- Surface on which greasy parts are brushed inside a washer's tank. Fluid and grit must fall back through it, and it lifts out by hand.
- Heights are from the tank's base. The fluid stands up to 145 mm; the work surface should lie just above it.
- Two ledges at 134 mm carry the shelf, each 20 mm wide, on long walls 485 mm apart.
- Stops at the ledges' ends are 413.6 mm apart and 10 mm high, and stand 5 to 20 mm from the walls.
- From the ledges' middle, the tank's left end is 255 mm away, with 47 mm corners. To the right, 370 mm is free.
- Load: a single part of 15 kg, anywhere.
- Wet with degreaser at up to 40 °C.
- Yearly need: 20,000.

The ledges are 11 mm below a full fill, so the shelf must lift its own top clear. Flanges 16 mm deep do that: it stands on their edges with its top at 150 mm, 5 mm above the fluid. It is pressed from 1.2 mm HC340LA.

The top is 450 x 472 mm. The two flanges on the ledges are 410 mm long and drop between the stops with 3.6 mm of play. Pushed against one wall, the shelf still rests on the other ledge. A square corner would then touch the tank's rounded one, so the corners are bevelled.

In the middle are 49 holes of 6 mm, 24 mm apart, for fluid and grit.

The weak place is the middle of a free edge: 147 N x 470 mm / 4 = 17.3 N m. The flange with a 32 mm strip of the top has about 86 mm³, which makes 201 MPa. Soft DC01 may yield at 140 MPa and would miss the load by 61 MPa: a 15 kg part there could bend the edge for good. So the steel is HC340LA, which yields above 300 MPa and leaves at least 99 MPa in hand. It springs back more than DC01, so the flanges are folded a little past square in the press. The edge still has to be tested with 15 kg.

CAD program (build123d, mm):

```python
"""Work shelf."""

from build123d import *

TRAY_L = 450
TRAY_W = 472
TRAY_H = 16
TRAY_T = 1.2  # HC340LA; soft DC01 could bend for good at the free edges
TRAY_CUT = 20
TRAY_HOLE, TRAY_PITCH, TRAY_HOLES = 6, 24, (7, 7)
TIP_R = 3


def bent(t, *points, r=None):
    """The section of bent sheet about its middle line; the inside radius is t unless given."""
    with BuildSketch() as section:
        with BuildLine():
            FilletPolyline(*points, radius=(r or t) + t / 2)
        trace(line_width=t)
    return section.sketch


def flanged(length, width, height, t, cut):
    """A panel, top on z = 0, with four flanges turned down; they stop cut short of its corners."""
    with BuildPart() as panel:
        for plane, across, along in ((Plane.YZ, width, length), (Plane.XZ, length, width)):
            edge = across / 2 - t / 2
            with BuildSketch(plane):
                add(bent(t, (-edge, -height), (-edge, -t / 2), (edge, -t / 2), (edge, -height)))
            extrude(amount=along / 2 - cut, both=True)
    return panel.part


with BuildPart() as shelf:
    add(flanged(TRAY_L, TRAY_W, TRAY_H, TRAY_T, TRAY_CUT))
    fillet(shelf.edges().group_by(Axis.Z)[0].group_by(SortBy.LENGTH)[0], TIP_R)
    with BuildSketch():  # bevelled corners clear the tank's
        Rectangle(TRAY_L - 8 * TRAY_T, TRAY_W - 8 * TRAY_T)
        chamfer(vertices(), TRAY_CUT - 4 * TRAY_T)
    extrude(amount=-TRAY_T)
    with GridLocations(TRAY_PITCH, TRAY_PITCH, *TRAY_HOLES):
        Hole(TRAY_HOLE / 2)

result = shelf.part
```
